On the side of a robot's wrist a small toothed belt runs between two pulleys. It needs a cover against dust, oil mist and knocks.

Datum: the first pulley's centre on the flat mounting face, x toward the second pulley at x = 79. The face is outlined by a 47 mm radius round each centre and their tangents. Pulleys and their screws stand up to 18 mm above it. Two M4 threads in the face, at (33, 30) and (33, -30), are there for the cover.

Mind the idler beside one of them. It is a 28 mm bearing reaching 12 mm above the face, and it turns on an eccentric stud with a throw of 2 mm, screwed down at (55, -23.8). It must run free at any setting. Fitters take the cover off to set the belt. 1,200 a year.

An open shell with draft lifts straight out of a steel die, so I have it gravity die cast in A356 and mill only the joint face, the screw seats and one relief.

The outline repeats the mounting face, 173 x 94 mm, so no edge stands out to catch. The cover is 33 mm high with 4 mm walls, which leaves 29 mm inside over parts that need 18. The sides have 3° of draft and the outer edge a large 11 mm radius.

Two M4 screws hold it. Each passes through a full-height boss, so tightening doesn't bend the roof, and the heads are sunk 9 mm out of harm's way.

Two screws alone don't make the bare joint tight against oil mist, which can also creep down the screw holes. So the rim and the feet of both bosses are set in liquid sealant, which the fitters renew each time the cover has been off.

The boss at (33, -30) stands too close to the idler. The idler sweeps a 16 mm radius about its stud's screw, so I mill the boss back to 17.5 mm from that point, 14 mm deep. That gives 1.5 mm of clearance at any setting.

CAD program (build123d, mm):

```python
"""Belt cover."""

import math
from collections import namedtuple
from functools import cache
from build123d import *

X, Y, Z = Vector(1, 0, 0), Vector(0, 1, 0), Vector(0, 0, 1)
IRON_STOCK, LIGHT_STOCK = 3, 2  # machining allowance on iron and aluminium castings
DRAFT = 1.5
CLEAR = {3: 3.4, 4: 4.5, 5: 5.5, 6: 6.6, 8: 9, 10: 11, 12: 13.5}
HEAD = {3: 5.5, 4: 7, 5: 8.5, 6: 10, 8: 13, 10: 16, 12: 18}
POINT = math.tan(math.radians(20))  # height of a 140 degree drill point for each mm of radius
Bearing = namedtuple("Bearing", "bore od width")
CROSS_BEARING = Bearing(12, 28, 8)


def frame(at, out, along=None):
    """A plane at a point, with z along out."""
    return Plane(origin=at, x_dir=along or (Y if abs(Vector(out).X) > 0.99 else X), z_dir=out)


def corners(points):
    """Each corner of a closed outline as its points: one if sharp, two if chamfered (a negative third size), three if rounded."""
    out = []
    for k, (u, v, *size) in enumerate(points):
        here = Vector(u, v)
        if not size or not size[0]:
            out.append([here])
            continue
        a, b = ((Vector(*points[j % len(points)][:2]) - here).normalized() for j in (k - 1, k + 1))
        half, r = math.radians(a.get_angle(b)) / 2, size[0]
        run = -r if r < 0 else r / math.tan(half)
        middle = [here + (a + b).normalized() * (r / math.sin(half) - r)] if r > 0 else []
        out.append([here + a * run, *middle, here + b * run])
    return out


def sketch(points, plane=Plane.XY):
    """The face within an outline of corners (u, v), (u, v, radius) or (u, v, -chamfer)."""
    spots = [[plane.from_local_coords(p) for p in corner] for corner in corners(points)]
    edges = []
    for here, there in zip(spots, spots[1:] + spots[:1]):
        if len(here) > 1:
            edges.append(Edge.make_three_point_arc(*here) if len(here) == 3 else Edge.make_line(*here))
        if (there[0] - here[-1]).length > 1e-6:
            edges.append(Edge.make_line(here[-1], there[0]))
    return Face(Wire(edges))


def box_of(u0, u1, v0, v1, r=0):
    return [(u0, v0, r), (u1, v0, r), (u1, v1, r), (u0, v1, r)]


def oval_of(u0, r0, u1, r1):
    """Two circles on the u axis and their tangents."""
    slope = math.asin((r0 - r1) / (u1 - u0))
    v0, v1 = r0 * math.tan(math.pi / 4 + slope / 2), r1 * math.tan(math.pi / 4 - slope / 2)
    return [(u0 - r0, -v0, r0), (u1 + r1, -v1, r1), (u1 + r1, v1, r1), (u0 - r0, v0, r0)]


def turned(outline, at=(0, 0, 0), out=Z, seam=None):
    """An outline of (radius, height) revolved about out."""
    plane = frame(at, out, seam)
    return Solid.revolve(sketch(outline, Plane(plane.origin, plane.x_dir, -plane.y_dir)), 360, Axis(plane.origin, plane.z_dir))


def rod(d, z0, z1, at=(0, 0, 0), out=Z, bore=0):
    return turned(box_of(bore / 2, d / 2, z0, z1), at, out)


def prism(points, plane, z0, z1):
    return Solid.extrude(sketch(points, plane.offset(z0)), plane.z_dir * (z1 - z0))


def inset(points, by):
    """An anticlockwise outline moved inward, with its radii."""
    out = []
    for k, (u, v, *r) in enumerate(points):
        here = Vector(u, v)
        a, b = (here - Vector(*points[k - 1][:2])).normalized(), (Vector(*points[(k + 1) % len(points)][:2]) - here).normalized()
        there = here + Z.cross(a + b) * (by / (1 + a.dot(b)))
        out.append((there.X, there.Y, r[0] - math.copysign(1, a.cross(b).Z) * by if r and r[0] else 0))
    return out


def drafted(points, plane, *heights, edge=0, draft=DRAFT):
    """An outline drawn with draft from a parting plane to one height, or to one on each side; edge rounds the ends."""
    slope = math.tan(math.radians(draft))
    levels = sorted({0, *heights})
    solid = Solid.make_loft([sketch(inset(points, abs(h) * slope), plane.offset(h)).outer_wire() for h in levels], ruled=True)
    ends = [e for e in solid.edges() if any(all(abs(plane.to_local_coords(e @ t).Z - h) < 1e-4 for t in (0, 0.5, 1)) for h in heights)]
    return solid.fillet(edge, ends) if edge else solid


Seat = namedtuple("Seat", "at out d depth cored lead above", defaults=(0, 0, 0, IRON_STOCK + 1))  # round face or bore; with a lead-in it is a fit
Pocket = namedtuple("Pocket", "at out along length width r depth above", defaults=(0, IRON_STOCK + 1))
Spigot = namedtuple("Spigot", "at out d height outer topped", defaults=(True,))
Groove = namedtuple("Groove", "at out d width bore")
Holes = namedtuple("Holes", "spots out d depth thread reamed sink above", defaults=(0, False, None, 0))
Spot = namedtuple("Spot", "at out d above")  # spot face
Notch = namedtuple("Notch", "at out along length")  # 90 degrees, 1 deep


def cleared(spots, out, size, depth, sunk=0, above=0):
    """Clearance holes, counterbored or spot-faced if sunk."""
    return Holes(spots, out, CLEAR[size], depth + 0.5, sink=(HEAD[size] + 1, sunk) if sunk else None, above=above)


def cutters(cut):
    """The room that a feature takes."""
    if isinstance(cut, Seat):
        r = cut.d / 2
        mouth = [(r, -cut.lead), (r + cut.lead, 0), (r + cut.lead, 0.01), (0, 0.01)] if cut.lead else [(r, cut.above), (0, cut.above)]
        return [turned([(0, -cut.depth), (r, -cut.depth), *mouth], cut.at, cut.out)]
    if isinstance(cut, Pocket):
        return [prism(box_of(-cut.length / 2, cut.length / 2, -cut.width / 2, cut.width / 2, cut.r), frame(cut.at, cut.out, cut.along), -cut.depth, cut.above)]
    if isinstance(cut, Spigot):
        r, top = cut.d / 2, cut.height + IRON_STOCK + 1
        crown = [(0, top), (0, cut.height), (r, cut.height, -0.5)] if cut.topped else [(r, top)]
        return [turned([(r, 0), (cut.outer / 2, 0), (cut.outer / 2, top), *crown], cut.at, cut.out)]
    if isinstance(cut, Groove):
        return [rod(cut.d, 0, cut.width, cut.at, cut.out)]
    if isinstance(cut, Spot):
        return [rod(cut.d, 0, cut.above, cut.at, cut.out)]
    if isinstance(cut, Notch):
        return [prism([(-1, 0), (0.5, -1.5), (0.5, 1.5)], frame(cut.at, cut.along, cut.out), -cut.length / 2, cut.length / 2)]
    r, top = cut.d / 2, cut.above + 0.01
    if cut.thread:
        mouth = [(r, -cut.thread[1]), (cut.thread[0] / 2, -cut.thread[1]), (cut.thread[0] / 2, top)]
    elif cut.sink:
        mouth = [(r, -cut.sink[1]), (cut.sink[0] / 2, -cut.sink[1]), (cut.sink[0] / 2, top)]
    else:
        mouth = [(r, top)]
    floor = [(0, -cut.depth - 1 - (r - 0.1) * POINT), (r - 0.1, -cut.depth - 1), (r - 0.1, -cut.depth)] if cut.reamed else [(0, -cut.depth - r * POINT)]
    return [turned([*floor, (r, -cut.depth), *mouth, (0, top)], spot, cut.out) for spot in cut.spots]


def machine(cuts):
    """Takes a list of features out of the piece being built."""
    for cut in cuts.values():
        add(cutters(cut), mode=Mode.SUBTRACT)


WRIST_CENTRES = 79
BARREL_R = 47
FORK_OUTER = 47
COVER_DEPTH, COVER_WALL = 33, 4
COVER_SCREWS = [Vector(33, -FORK_OUTER, z) for z in (-30, 30)]
IDLER_SCREW = Vector(55, -FORK_OUTER, -23.8)
IDLER_THROW = 2
IDLER_GAP = 1.5
BELT_COVER_CUTS = {
    "Joint face": Pocket(X * WRIST_CENTRES / 2, -Z, X, WRIST_CENTRES + 2 * BARREL_R + 10, 2 * BARREL_R + 10, 25),
    "Screw holes": cleared([Vector(p.X, p.Z, COVER_DEPTH) for p in COVER_SCREWS], Z, 4, COVER_DEPTH, 9)._replace(sink=(10, 9)),
    "Idler relief": Seat(Vector(IDLER_SCREW.X, IDLER_SCREW.Z, 0), -Z, CROSS_BEARING.od + 2 * (IDLER_THROW + IDLER_GAP), 14, 30),  # in the screw boss beside the idler
}


@cache
def belt_cover_skin():
    return drafted(oval_of(0, BARREL_R, WRIST_CENTRES, BARREL_R), Plane.XY.offset(-LIGHT_STOCK), COVER_DEPTH + LIGHT_STOCK, edge=11, draft=3)


@cache
def belt_cover_room():
    with BuildPart() as room:
        add(drafted(oval_of(0, BARREL_R - COVER_WALL, WRIST_CENTRES, BARREL_R - COVER_WALL), Plane.XY.offset(-LIGHT_STOCK), COVER_DEPTH + LIGHT_STOCK - COVER_WALL, edge=11 - COVER_WALL, draft=3))
        for p in COVER_SCREWS:
            add(turned([(0, -LIGHT_STOCK), (5.8, -LIGHT_STOCK), (7.5, COVER_DEPTH), (0, COVER_DEPTH)], (p.X, p.Z, 0)), mode=Mode.SUBTRACT)
    return room.part


@cache
def make_belt_cover():
    with BuildPart() as cover:
        add(belt_cover_skin())
        add(belt_cover_room(), mode=Mode.SUBTRACT)
        machine(BELT_COVER_CUTS)
    return cover.part


result = make_belt_cover()
```
